A fuel tank's pick-up and level sender must be screwed down tight on a tank top only 3 mm thick, too thin for a thread. This part gives the screws their hold.

- The tank top is weldable aluminium with a 38 mm hole for the sender's tube.
- The sender's flange is 70 mm across and 4 mm thick, on a gasket that settles to 1.7 mm.
- Five M5 x 12 screws on a 54 mm circle, at 0, 68, 140, 220 and 292 degrees (SAE J1810).
- No screw hole may open a way for diesel or vapour.
- The tank is tested at 20 kPa.
- 40 a year.

Screw holes that go through into the tank would each need a seal of their own. A ring welded on top of the tank avoids that: its threads can go right through it, because the tank's top closes them from below. For that the ring must be welded to the top all round its bore as well as round its outside. With the outer weld alone, diesel and vapour would creep in between ring and top, up the threads and out past the screws.

It is laser-cut from 8 mm 5052-H32, which welds to the tank, then drilled and tapped. Of each 12 mm screw, 5.7 mm is taken up by flange and gasket. The other 6.3 mm is in thread and stops 1.7 mm above the tank's top, so no screw bottoms before the gasket is tight.

The bore is 38 mm, like the hole below it. The outside is 76 mm, 3 mm more than the sender's flange all round, so the outer weld stays clear of the gasket; the one in the bore lies 8 mm below it. The holes keep the standard's uneven spacing, and the sender fits only one way round. The test pressure lifts the sender with under 50 N.

The model, in CadQuery:

```python
"""Sender ring. Welded on the tank's top round its outside and its bore, so that the top closes its tapped holes from below."""

import math
import cadquery as cq


def sin(a):
    return math.sin(math.radians(a))


def cos(a):
    return math.cos(math.radians(a))


SENDER_SCREWS = [(27 * sin(a), 27 * cos(a)) for a in (0, 68, 140, 220, 292)]  # SAE J1810 five-hole pattern, which goes on one way only
SENDER_RING_T = 8
outside = 76
screw = 5
t = SENDER_RING_T

result = (
    cq.Workplane("XY")
    .circle(outside / 2)
    .circle(38 / 2)
    .pushPoints(SENDER_SCREWS)
    .circle(screw / 2)
    .extrude(t)
)
```
